Users push serological pipettes into the nose of a hand-held pump. This part grips and seals them. Heights are from the nose cone's lower face.
- Pipettes: mouth ends of 4.8 to 8.0 mm, pushed in and pulled out by hand with up to 20 N.
- Nose cone: a 12 mm hole through a 1.6 mm lip, then a tapering inside, 13.8 mm across at height 1.6 and 16.1 mm at 12, widening to 23 mm at 43.
- Disc filter above: flat underside at 44.4 mm, with a spigot 7.5 mm long that tapers from 4.4 to 4.0 mm. The joint must be airtight at 0.3 bar.
- Users take it out of the cone without tools to rinse it, then steam it at 121 °C for 20 minutes.
- 30,000 a year.

Steam and a wide range of pipettes both point to silicone, compression moulded. The bore tapers from 9.3 to 4.3 mm over 22 mm, so an 8 mm end wedges about 6 mm in and a 4.8 mm end near the top. The thin end is gripped over only some 2 mm, which is the price of a single adapter. Six shallow grooves leave ribs between them that seal on the pipette.

Above the taper a 3.6 mm passage stretches over the filter's spigot. The top stands 0.5 mm higher than the filter's face, so closing the nose squeezes it tight.

Outside, it wedges in the cone up to 12 mm high, where it is widest at 16.2 mm, then narrows and stands free. The lip stops it from following a pipette out. Its own nose fills the 12 mm hole, so a fingertip can push it out upward.

The model, in OpenSCAD:

```openscad
// Pipette adapter. z points up, and z = 0 lies 52 mm above the nose cone's lower face.

$fn = 96;

COLLAR = [0, -10.7];
CONE_L = 52;
CONE_D = 26;
TIP_D = 16.8;
CONE_WALL = 1.7;
TIP_HOLE = 12;
LIP_T = 1.6;
MOUTH_Z = 0.2 - CONE_L;
SKIRT = -7.6;
ADAPTER_WAIST = -40;

top = SKIRT + 0.5;
mouth = MOUTH_Z;
lip = LIP_T - CONE_L;
nose = TIP_HOLE / 2 + 0.04;  // its nose fills the cone's tip, where a finger pushes it out

function wall(z) = TIP_D / 2 - CONE_WALL + 0.08
    + (CONE_D - TIP_D) / 2 * (z + CONE_L) / (COLLAR[1] + CONE_L);
function bore(up) = (9.3 - (9.3 - 4.3) * up / 22) / 2;  // nose for serological pipettes: 9.3 to 4.3 over 22

module adapter() {
    rotate_extrude()
        difference() {
            polygon([
                [bore(0), mouth],
                [nose, mouth],
                [nose, lip],
                [wall(lip), lip],
                [wall(ADAPTER_WAIST), ADAPTER_WAIST],
                [5.5, top],
                [2.3, top],
                [1.8, top - 0.8],
                [1.8, mouth + 22],
                [bore(22), mouth + 22]
            ]);
            for (up = [3 : 3 : 18])  // leaves sealing ribs
                translate([bore(up) - 0.3, mouth + up])
                    circle(r = 0.5);
        }
}

adapter();
```
